Four posts hold two laminate plates of a racing quadcopter apart, with the circuit boards between them.

- The plates' facing surfaces are 20 mm apart and must stay parallel.
- An M3 screw enters each end through a 3.2 mm hole in the plate. It reaches 5 mm into the lower end and 4 to 6 mm into the upper end.
- Printed holders slide over the posts from above and are made to suit their diameter.
- Propeller tips pass 6.1 mm from the axes of the front pair, and a holder's wall must fit in between.
- In a crash the front pair shares a sideways push of 35 N at the upper plate.
- Low mass matters. Dry outdoor use, frequent dismantling.
- 800 a year.

Repeated dismantling calls for metal threads, and low mass for aluminium: 6061-T6, left bare.

The diameter is 4.6 mm. That leaves 0.8 mm of wall round an M3 thread and room for a holder's wall inside the propeller's path. With both ends held, half of the 35 N bends a post with 18 N x 10 mm = 180 N mm. Over the 7.8 mm³ of the threaded section that is 23 MPa, far below the alloy's yield.

The bar is bought at finished diameter, so the lathe only faces, chamfers, drills and taps. The threads are 8 mm deep at each end, beyond the longest screw. The 2.5 mm core hole runs right through, so one drilling serves both threads.

The price of a slim post is a narrow end face, about 5 mm² on the laminate. The screws must be tightened gently and secured with threadlocker.

CAD program (FreeCAD, mm):

```python
"""Standoff."""

import FreeCAD as App
import Part
from FreeCAD import Vector

STANDOFF_L = 20
STANDOFF_D = 4.6
STANDOFF_THREAD = 8
STANDOFF_CHAMFER = 0.2
M3 = 3
M3_CORE = 2.5

post = Part.makeCylinder(STANDOFF_D / 2, STANDOFF_L)
rims = [e for e in post.Edges if isinstance(e.Curve, Part.Circle)]
post = post.makeChamfer(STANDOFF_CHAMFER, rims)
post = post.cut(Part.makeCylinder(M3_CORE / 2, STANDOFF_L))

# threaded hole with a 90 degree countersink at each end
sink_r = M3 / 2 + STANDOFF_CHAMFER
for z, inward in ((STANDOFF_L, Vector(0, 0, -1)), (0, Vector(0, 0, 1))):
    end = Vector(0, 0, z)
    post = post.cut(Part.makeCylinder(M3 / 2, STANDOFF_THREAD, end, inward))
    post = post.cut(Part.makeCone(sink_r, 0, sink_r, end, inward))

result = post
Part.show(result)
```
